We need the piece that joins the two side plates of a wafer-frame rack at the top, sets their distance and stows two folding handles.

Datum: midway between the plates and between their screw holes, level with their top edges; x towards a plate, y rearward, z up, in mm.

- Plates: inner faces at x ±99. Each has M4 clearance holes at y ±29 and 3.04 mm dowel holes, 5 deep, at y ±34.5, all at z −5.5. Both plates must sit level with each other.
- Handles: U-shaped, 98 wide, centred on y 0, legs 10 wide, 7 thick, reaching 57 outward from 3 mm pins at x ±20, z −4. The grips, with their finger crests, take up the last 13 of that reach. A fingertip must reach the outer side of each grip. Raised 107°, the handles stand on heels 3.5 from the pin axis.
- Room: z −12 to 0; the space ahead of y −54.5 is kept free for a latch.
- Load: 75 N upward on each handle.

Rinsed with water. 1,000 a year.

The handles must vanish below the top edges, so this becomes a tray, 198 × 108 × 11 mm, milled from 6063-T6 and anodised. Its 3.5 mm floor lies 3.5 mm under the pin axes, where the heels land.

Each leg runs in a 12 mm channel between a 4 mm rim and an island 18 mm wide, which together hold the pin at both sides of the leg. The pin holes go right through, so a pin can be driven out. The islands stop short of the grips, and the 40 mm gap between the end bosses lets a finger in.

Four bosses give the M4 threads and pressed dowels full depth. No upright inside corner is left for the cutter. Both ends are cut from one zero, since they set the span.

The thinnest section, at the grips, sees 75 × 39 / 263 = 11 MPa. With the side plates on, the tray holds rinse water until it is tipped.

The model, in build123d:

```python
"""Top plate. Origin: middle of the underside."""

from collections import namedtuple
from build123d import *

LEFT, RIGHT = -1, 1
SIDES = (LEFT, RIGHT)
ON_END = (Align.CENTER, Align.CENTER, Align.MIN)
SEAT = {3: 2.98, 5: 4.98}  # pin: the reamer for its press fit
Screw = namedtuple("Screw", "d pitch head head_h socket clear bore")
M4 = Screw(4, 0.7, 7, 4, 3, 4.5, 8)
WIDTH = 222
HEIGHT = 158
PLATE = 12
SPAN = WIDTH - 2 * PLATE
TOP_W = 108
TOP_T = 11
TOP_Z = HEIGHT - TOP_T
FLOOR, RIM = 3.5, 4
ISLAND_L, ISLAND_W, ISLAND_PITCH, BOSS_L = 120, 18, 58, 15
TOP_SCREW = M4
TOP_THREAD = 10
TOP_CORE = 12
DOWEL_D = 3
DOWEL_SEAT = 6
DOWEL_PITCH = 69
PIVOT_X, PIVOT_Z, PIVOT_D = 20, 154, 3
PIVOT_HOLE_L = (TOP_W - ISLAND_PITCH + ISLAND_W) / 2  # through rim and island, so that a pin can be driven out

with BuildPart() as plate:
    Box(SPAN, TOP_W, FLOOR, align=ON_END)
    with BuildSketch():
        with GridLocations(0, TOP_W - RIM, 1, 2):
            Rectangle(SPAN, RIM)
        with GridLocations(0, ISLAND_PITCH, 1, 2):
            Rectangle(ISLAND_L, ISLAND_W)
        with GridLocations(SPAN - BOSS_L, ISLAND_PITCH, 2, 2):
            Rectangle(BOSS_L, ISLAND_W)
    extrude(amount=TOP_T)
    for s in SIDES:
        end = Location((s * SPAN / 2, 0, TOP_T / 2), (0, 90, 0))
        with Locations(end), GridLocations(0, ISLAND_PITCH, 1, 2):
            Hole(TOP_SCREW.d / 2, TOP_THREAD)
            Hole((TOP_SCREW.d - TOP_SCREW.pitch) / 2, TOP_CORE)
        with Locations(end), GridLocations(0, DOWEL_PITCH, 1, 2):
            Hole(SEAT[DOWEL_D] / 2, DOWEL_SEAT)
        rim = Location((0, s * TOP_W / 2, PIVOT_Z - TOP_Z), (90, 0, 0))
        with Locations(rim), GridLocations(2 * PIVOT_X, 0, 2, 1):
            Hole(PIVOT_D / 2, PIVOT_HOLE_L)

result = plate.part
```
